Three saddles hold the cable conduit along each robot arm, so 1200 a year.
- Datum: the flat steel seat that the saddle is screwed to, under the conduit's centre line.
- Screws: two M5 with button heads 9.5 across, 54 apart, square to the conduit.
- At two places the conduit, 28 across, wears a rubber sleeve 2 thick and 20 wide, and must be held fast.
- At the third it wears a plastic collar, 30.6 across between two rims 13 apart, and must turn freely without sliding along.
- The conduit's axis lies 15.5 above the seat.
- Swings and tugs with every robot move; dust and splashes.

One saddle can do both jobs if its inside is 31 mm across. The sleeve is 32 free, so it is squeezed and grips. The collar is 30.6 and keeps 0.4 mm of play, so it turns.

The width follows from the collar: 12 mm runs between rims 13 apart and keeps the conduit from sliding.

I use 1.5 mm stainless 304, laser-cut as a strip and formed over a mandrel. The collar rubs on it at every move, and bare stainless has no coating to wear through. The top is a half round on straight legs, which turn out into two feet, 68 mm over all. The bends at the feet are 1.5 mm inside, and each screw head lies on flat metal.

The model, in CadQuery:

```python
"""Conduit clamp."""

import cadquery as cq

CLEAR = {2: 2.4, 3: 3.4, 4: 4.5, 5: 5.5, 6: 6.6, 8: 9, 10: 11, 12: 13.5, 14: 15.5}

CONDUIT_D = 28
SLEEVE_D = CONDUIT_D + 3
CLAMP_SCREWS = ((-27, 0), (27, 0))
SADDLE_THICK, SADDLE_WIDE, SADDLE_R, SADDLE_END, SADDLE_BEND = 1.5, 12, SLEEVE_D / 2, 34, 1.5

t, r = SADDLE_THICK, SADDLE_R

part = (
    cq.Workplane("YZ", origin=(-SADDLE_WIDE / 2, 0, 0))
    .moveTo(-SADDLE_END, 0)
    .lineTo(-r, 0)
    .lineTo(-r, r)
    .threePointArc((0, 2 * r), (r, r))
    .lineTo(r, 0)
    .lineTo(SADDLE_END, 0)
    .lineTo(SADDLE_END, t)
    .lineTo(r + t, t)
    .lineTo(r + t, r)
    .threePointArc((0, 2 * r + t), (-r - t, r))
    .lineTo(-r - t, t)
    .lineTo(-SADDLE_END, t)
    .close()
    .extrude(SADDLE_WIDE)
)

part = (
    part.edges("|X")
    .filter(lambda e: abs(e.Center().z - t) < 0.01 and abs(abs(e.Center().y) - r - t) < 0.01)
    .fillet(SADDLE_BEND)
)
part = (
    part.edges("|X")
    .filter(lambda e: abs(e.Center().z) < 0.01 and abs(abs(e.Center().y) - r) < 0.01)
    .fillet(SADDLE_BEND + t)
)

screws = (
    cq.Workplane("XY")
    .pushPoints([(v, u) for u, v in CLAMP_SCREWS])
    .circle(CLEAR[5] / 2)
    .extrude(t)
)

result = part.cut(screws)
```
